Wanted: the fixed conductor between a contactor's wire terminal and its contact tip, for 9 A. All distances run from the contactor's centre outward. The 4 mm tip sits at 8.5 mm, and an M3.5 x 0.6 clamping screw, tightened to 0.8 N m, at 21.4 mm. The conductor enters from the outer end into a groove in glass-filled polyamide, 1.8 mm high: 8.9 mm wide from the end face at 25.5 mm to 17 mm, then 6.6 mm wide to 15.4 mm, where the arc chamber begins. Under the groove, a channel 5.9 mm wide and 1.9 mm deep leads to the screw. The wire may be pulled outward with 60 N. With eight in each contactor, 1.6 million are needed yearly.

The pull, the screw and the groove shape this piece more than the current does. It is stamped from 1.9 mm brass, which the 1.8 mm groove pinches, and silver plated.

The pad is 8.8 mm wide. Two teeth on each edge stand out 0.2 mm and bite 0.15 mm into the groove's sides; 60 N makes them bear with 53 N/mm². Their slopes let the strip in and their square backs resist the pull.

A collar drawn 1.6 mm into the channel lengthens the thread to 3.5 mm, nearly six turns. At 0.8 N m the screw pulls with about 1,140 N.

Inward, the strip steps to 6.2 mm through the narrow part of the groove and to a 5 mm tongue under the tip. That is 9.5 mm², or 0.95 A/mm² at 9 A.

The model, in CadQuery:

```python
"""Contact strip. It is pressed into its groove, where four teeth bite against the pull of the wire."""

import cadquery as cq

PLAY = 0.2
PLATE = 1.9
LEDGE_Y = 25.5
CHAMBER_Y = 17
FRONT_Y = 13.2
STRIP_W = 8.8
ROOT_W = 6.2
TONGUE_W = 5
SCREW_Y = 21.4
CORNER = 0.6
TOOTH = 0.2
TOOTH_L = 1.5
TEETH = (20, 23.5)
TIP_Y = 8.5
THREAD = 3.5
COLLAR = 1.6


def mirrored(half):
    """The corners of an outline, from those to the right of the y axis."""
    return half + [(-x, y) for x, y in half[::-1]]


STRIP_TEETH = [corner for y in TEETH for corner in ((STRIP_W / 2, y - TOOTH_L), (STRIP_W / 2 + TOOTH, y), (STRIP_W / 2, y))]
STRIP_OUTLINE = mirrored([(TONGUE_W / 2, TIP_Y - 2.5), (TONGUE_W / 2, TIP_Y + 2), (ROOT_W / 2, FRONT_Y), (ROOT_W / 2, CHAMBER_Y + PLAY),
                          (STRIP_W / 2, CHAMBER_Y + PLAY), *STRIP_TEETH, (STRIP_W / 2, LEDGE_Y)])

# The teeth stay sharp, all other corners are rounded
plate = (
    cq.Workplane("XY")
    .polyline(STRIP_OUTLINE)
    .close()
    .extrude(PLATE)
    .edges("|Z")
    .filter(lambda e: not CHAMBER_Y + 1 < e.Center().y < LEDGE_Y - 1)
    .fillet(CORNER)
)

screw = cq.Workplane("XY", origin=(0, SCREW_Y, -COLLAR))
collar = screw.circle((THREAD + PLATE) / 2).extrude(COLLAR)
thread = screw.circle(THREAD / 2).extrude(COLLAR + PLATE)

result = plate.union(collar).cut(thread)
```
